A closed right hand for a toy robot, in a colour of its own: four curled fingers and a raised thumb. Number needed: 200,000 a year.

It is held between the top and bottom halves of a hollow forearm that part at z 0. x is measured from the robot's middle, so it is negative here; −y is forward.
- The wrist's front wall has a window, x −68.5 to −62.0 (−62.8 at the wall's inner face), z −7.5 to 9.3. Its outer face is at y −56.8 near the outside and slants back to y −50.8 at x −59.5.
- The wrist's roof, z 9.6 to 11.2, belongs to the top half. It has a closed hole, x −67.9 to −63.2, y −51.1 to −43.5.

The top half goes on last, from above. A child will pull the hand forward with up to 90 N. No screw or glue, please.

The closed hole in the roof can do the holding. The fist is laid in the bottom half, and its thumb rises through the hole as the top goes on. After that the fist can't be drawn out through the window.

It is one ABS moulding, coloured through. Four fingers, each 4.15 mm high, fill the window from z 9.2 to −7.4 and curl round the wrist's slanted face. Their edges are bevelled, so they read as separate fingers. Three are slightly shorter than the longest.

The thumb is 4.5 mm wide and reaches z 18.4. Its root joins the top finger over about 4.5 × 3.9 mm, the weakest section. With 90 N held at the roof, 3.4 mm above the root's middle, pull and bending add up to 5 + 27 = 32 MPa. ABS yields at about 40, so a pull test has to confirm it.

CAD program (CadQuery, mm):

```python
"""Right fist."""

import math
import cadquery as cq

DRAFT = 0.6
WRIST_H = 11.2
FINGERS = [(68.2, -52.6), (68.2, -56.2, 1.2), (60.6, -61.4, 9), (52, -58, 1), (52.8, -55, 1), (59.6, -57.4, 5), (63, -54.6, 2), (63.2, -52.6)]
FINGERS_SHORT = (0.4, 0, 0.4, 2.2)
FINGER_H, FINGER_TOP, THUMB_X, THUMB_Y, THUMB_TOP = 4.15, 9.2, (63.3, 67.8), (-51, -43.6), 18.4


def polar(centre, radius, angle):
    return centre[0] + radius * math.cos(math.radians(angle)), centre[1] + radius * math.sin(math.radians(angle))


def bearing(a, b):
    return math.degrees(math.atan2(b[1] - a[1], b[0] - a[0]))


def contour(points, z, inset=0):
    """A closed counterclockwise outline of lines and corner arcs; a point's third number is its own radius."""
    corners = []
    for a, p, b in zip([points[-1], *points], points, [*points[1:], points[0]]):
        way = bearing(a, p)
        turn = (bearing(p, b) - way + 180) % 360 - 180
        half = math.radians(turn / 2)
        inward = way + turn / 2 + 90
        tip = polar(p, inset / math.cos(half), inward)
        corner = [tip]
        if len(p) > 2:
            r = p[2] - math.copysign(inset, turn)
            reach = r * abs(math.tan(half))
            middle = polar(tip, math.copysign(r / math.cos(half) - r, turn), inward)
            corner = [polar(tip, -reach, way), middle, polar(tip, reach, way + turn)]
        corners.append([cq.Vector(x, y, z) for x, y in corner])
    edges = []
    for here, there in zip(corners, [*corners[1:], corners[0]]):
        if len(here) == 3:
            edges.append(cq.Edge.makeThreePointArc(*here))
        edges.append(cq.Edge.makeLine(here[-1], there[0]))
    return cq.Wire.assembleEdges(edges)


def make_left_fist():
    fist = cq.Workplane()
    for k, short in enumerate(FINGERS_SHORT):
        top = FINGER_TOP - k * FINGER_H
        plan = [(p[0] + short, p[1] - 0.4 * short, p[2]) if p[0] < 54 else p for p in reversed(FINGERS)]
        steps = ((0, 0.65), (0.7, 0), (FINGER_H - 0.7, 0), (FINGER_H + 0.03, 0.68))
        finger = cq.Solid.makeLoft([contour(plan, top - down, inset) for down, inset in steps], True)
        fist = fist.union(cq.Workplane(obj=finger))

    front, rear = THUMB_Y
    thumb = (
        cq.Workplane("YZ", origin=(60, 0, 0))
        .polyline([(-53.6, 5), (rear, 5), (rear, WRIST_H + 1.5), (front + 3.2, THUMB_TOP), (front, THUMB_TOP), (front, FINGER_TOP - 0.2), (-53.6, FINGER_TOP - 0.2)])
        .close()
        .extrude(10)
    )
    for y, z, radius in ((rear, WRIST_H + 1.5, 4), (front + 3.2, THUMB_TOP, 1.6), (front, THUMB_TOP, 1.2)):
        thumb = thumb.edges(cq.selectors.NearestToPointSelector((65, y, z))).fillet(radius)
    sides = (
        cq.Workplane("ZX", origin=(0, -54, 0))
        .center((5.1 + THUMB_TOP + 1) / 2, sum(THUMB_X) / 2)
        .rect(THUMB_TOP + 1 - 5.1, THUMB_X[1] - THUMB_X[0])
        .extrude(rear + 1 + 54, taper=DRAFT)
    )
    return fist.union(thumb.intersect(sides))


result = make_left_fist().mirror("YZ")
```
